The frame of our tracked robot is open in front: two upright side walls hang from a deck, 129 mm apart between their inner faces. We need a piece that ties them together there.

Each wall offers two M3 screws, put in from outside. Take the lower one as datum: the upper is 4.5 mm behind it and 12.5 mm above. The deck's underside is 24.9 mm above the datum. A gearmotor 33 mm across lies inside each wall; its foremost point is 7.2 mm behind the datum and 6 mm above it.

When the robot turns on the spot, the floor pushes the front of each track sideways with up to 12 N, 57.6 mm below the datum. Customers like holes for small sensors. Indoor use, 400 a year.

A sheet across the gap is stiff in just the direction that the walls want to lean. I laser cut it from 2 mm aluminium 5052-H32 and bend an end tab back at each side, so that the wall screws go straight through the tabs into nuts.

The face leans back 20°, parallel to the line of the screws, and the holes lie 7.7 mm behind it. They are drilled after bending, which keeps them true to the face. The tabs end 11 mm behind the face.

The side push makes 12 × 57.6 = 690 N mm at the lower screw. Over the 12.5 mm of height between the screws that is about 55 N on the upper one. The lower one bears the push itself as well, 55 + 12 = 67 N, still little for M3.

The plate is bent to 129 mm or up to 0.3 mm under, so that it slides between the walls. Its face has a stepped window 34 mm wide, two slots and ten round holes for small parts and leads.

The part in OpenSCAD (millimetres):

```openscad
// Front plate, drawn lying on its front face: u (x) runs across from the middle, v (y) up the slope, z back from the face.
//
// The lower screws, the datum, lie at v = -4, z = 7.7.

$fn = 96;

CLEAR_M3 = 3.4;
SHEET = 2.5;
BODY_HALF = 67;
WALL_IN = BODY_HALF - SHEET;
CORNER_R = 1.5;
WINDOW_R = 1;
PLATE_T = 2;
PLATE_BEND_R = 2;
PLATE_TOP = 13;
PLATE_BOTTOM = -12;
PLATE_BEND_U = WALL_IN - PLATE_T - PLATE_BEND_R;  // bent to size or up to 0.3 under, so that it slides between the walls
PLATE_LOBE = [[45, PLATE_BOTTOM], [34.5, -17.5], [15, -17.5], [15, -8.7]];
PLATE_WINDOW = [[17, 8.3], [17, 0], [8.8, 0], [8, 1.7]];
PLATE_HOLES = [[48.2, 0, 9.6], [34.4, -4, 7.8], [29.6, -12.7, 3.6], [20.8, -12.7, 3.6], [6.2, -4.5, 3]];
PLATE_SLOT = [33, 7.6, 13, 3];
TAB_L = 11;
TAB_HOLE_DEPTH = 7.7;
TAB_HOLES_V = [9.3, -4];

BEND_END = PLATE_T + PLATE_BEND_R;  // depth at which the tab runs straight
TAB_LAP = 1;                        // overlap of bend and tab, short of the tab's holes

// A whole outline from its half at positive u.
function both_sides(points) = concat(
    points,
    [for (i = [len(points) - 1 : -1 : 0]) [-points[i][0], points[i][1]]]
);

function bend_arc(r, angles) =
    [for (a = angles) [PLATE_BEND_U + r * cos(a), BEND_END + r * sin(a)]];

// An outline through the points, its inner and outer corners rounded.
module outline(points, radius) {
    offset(r = radius) offset(r = -2 * radius) offset(delta = radius)
        polygon(points);
}

module slot(length, width) {
    hull()
        for (s = [-1, 1])
            translate([s * (length - width) / 2, 0]) circle(d = width);
}

// The face of the front plate between its two bends.
module plate_sketch() {
    bend_ends = [[PLATE_BEND_U, PLATE_TOP], [PLATE_BEND_U, PLATE_BOTTOM]];
    difference() {
        outline(both_sides(concat(bend_ends, PLATE_LOBE)), CORNER_R);
        outline(both_sides(PLATE_WINDOW), WINDOW_R);
        for (s = [-1, 1]) {
            for (h = PLATE_HOLES)
                translate([s * h[0], h[1]]) circle(d = h[2]);
            translate([s * PLATE_SLOT[0], PLATE_SLOT[1]])
                slot(PLATE_SLOT[2], PLATE_SLOT[3]);
        }
    }
}

// An end tab of the front plate, in (depth, v).
module tab_sketch() {
    difference() {
        hull() {
            translate([BEND_END, PLATE_BOTTOM])
                square([TAB_LAP, PLATE_TOP - PLATE_BOTTOM]);
            for (v = [PLATE_BOTTOM + CORNER_R, PLATE_TOP - CORNER_R])
                translate([TAB_L - CORNER_R, v]) circle(r = CORNER_R);
        }
        for (v = TAB_HOLES_V)
            translate([TAB_HOLE_DEPTH, v]) circle(d = CLEAR_M3);
    }
}

// The bend in (u, z), reaching into the face far enough to square off its ends.
module bend_sketch() {
    flat_u = PLATE_BEND_U - 2 * CORNER_R;
    polygon(concat(
        [[flat_u, 0]],
        bend_arc(BEND_END, [-90 : 3.75 : 0]),
        [[WALL_IN, BEND_END + TAB_LAP], [WALL_IN - PLATE_T, BEND_END + TAB_LAP]],
        bend_arc(PLATE_BEND_R, [0 : -3.75 : -90]),
        [[flat_u, PLATE_T]]
    ));
}

module bent_end() {
    translate([0, PLATE_TOP, 0])
        rotate([90, 0, 0])
            linear_extrude(PLATE_TOP - PLATE_BOTTOM) bend_sketch();
    translate([WALL_IN, 0, 0])
        rotate([0, -90, 0])
            linear_extrude(PLATE_T) tab_sketch();
}

union() {
    linear_extrude(PLATE_T) plate_sketch();
    bent_end();
    mirror([1, 0, 0]) bent_end();
}
```
